A spring-applied motor brake needs the magnet body that pulls its 50 mm armature back across 0.15 mm, at most 0.20, against six springs with 94 N in all. From the mounting face, with angles from the x axis, it sits on a 12.96 mm spigot 1.5 mm high inside a 51 mm housing, may be 18 mm long, and holds a ring coil 23.4 to 35.6 mm across and 12 mm long, whose leads leave at 90° in a 5 mm sleeve, 11.2 mm up. The springs are 4 mm wide and 10.15 mm long at radius 21.5 from 15°, every 60°; at radius 22, three spacers with 4.16 mm pilots, 1.5 mm long, stand on the pole face from 45°, with M2.5 screws reaching 6.2 mm below it, and three M2.5 mounting screws pass from 105°; 6,000 a year.

The body carries the coil's flux, so it is low-carbon steel, S235. All its main surfaces are round, so it is turned from a sawn slug; groove, pockets and slot are then milled, and it is zinc-plated.

It is 50 mm across and 16 mm long. The coil groove, 23 to 36 mm across and 12.5 mm deep, leaves an inner pole of 283 mm². That pole alone would pull 94 N at about 0.9 T, well below saturation. The 3.5 mm floor passes the flux through 2π × 11.5 × 3.5 = 253 mm², nearly the pole's area.

Spring pockets are 10 mm deep, which with the 0.15 mm gap gives the springs their 10.15 mm. Spacer seats are 1.8 mm deep, so each spacer stands on its shoulder and not on its pilot. The 5.1 mm lead slot is open to the pole face: the coil drops in with its sleeve standing out.

The model, in build123d:

```python
"""Brake body."""

from build123d import *

Z_HOUSING = 43.3
LEAD = 0.3  # lead-in chamfer of seats and spigots
M25_CLEAR = 2.9
REGISTER_H = 1.5
BRAKE_D, BRAKE_BORE, BRAKE_L = 50, 13, 16
COIL_GROOVE_BORE = 23
COIL_GROOVE_D = 36
COIL_GROOVE_H = 12.5
BRAKE_SCREW_R = 22
SPACER_ANGLE = 45
BRAKE_MOUNT_ANGLE = 105
SPRING_ANGLE = 15
SPRINGS = 6
SPRING_R = 21.5
SPRING_POCKET_D, SPRING_POCKET_H, BRAKE_THREAD_L = 4.3, 10, 8
SPACER_SEAT_D = 4.2
SPACER_SEAT_H = 1.8
BRAKE_SLOT_W = 5.1
Z_BRAKE_WIRES = 56
Z_BRAKE = Z_HOUSING + REGISTER_H


def ring(outside, bore, length, edge=0):
    with BuildPart() as part:
        with BuildSketch():
            Circle(outside / 2)
            Circle(bore / 2, mode=Mode.SUBTRACT)
        extrude(amount=length)
        if edge:
            chamfer(part.edges().filter_by(GeomType.CIRCLE), edge)
    return part.part


with BuildPart() as body:
    add(ring(BRAKE_D, BRAKE_BORE, BRAKE_L, LEAD))
    with BuildSketch(Plane.XY.offset(BRAKE_L)):
        Circle(COIL_GROOVE_D / 2)
        Circle(COIL_GROOVE_BORE / 2, mode=Mode.SUBTRACT)
    extrude(amount=-COIL_GROOVE_H, mode=Mode.SUBTRACT)
    with Locations((0, 0, BRAKE_L)):
        with PolarLocations(SPRING_R, SPRINGS, SPRING_ANGLE):
            Hole(SPRING_POCKET_D / 2, SPRING_POCKET_H)
        with PolarLocations(BRAKE_SCREW_R, 3, SPACER_ANGLE):
            Hole(SPACER_SEAT_D / 2, SPACER_SEAT_H)
            Hole(2.5 / 2, BRAKE_THREAD_L)
            Hole(2.05 / 2)
        with PolarLocations(BRAKE_SCREW_R, 3, BRAKE_MOUNT_ANGLE):
            Hole(M25_CLEAR / 2)
    # slot for the coil's leads, open to the pole face
    with BuildSketch(Plane.XZ.offset(-BRAKE_D / 2)):
        SlotCenterPoint((0, BRAKE_L), (0, Z_BRAKE_WIRES - Z_BRAKE), BRAKE_SLOT_W)
    extrude(amount=(BRAKE_D - COIL_GROOVE_D) / 2 + 1, mode=Mode.SUBTRACT)

result = body.part
```
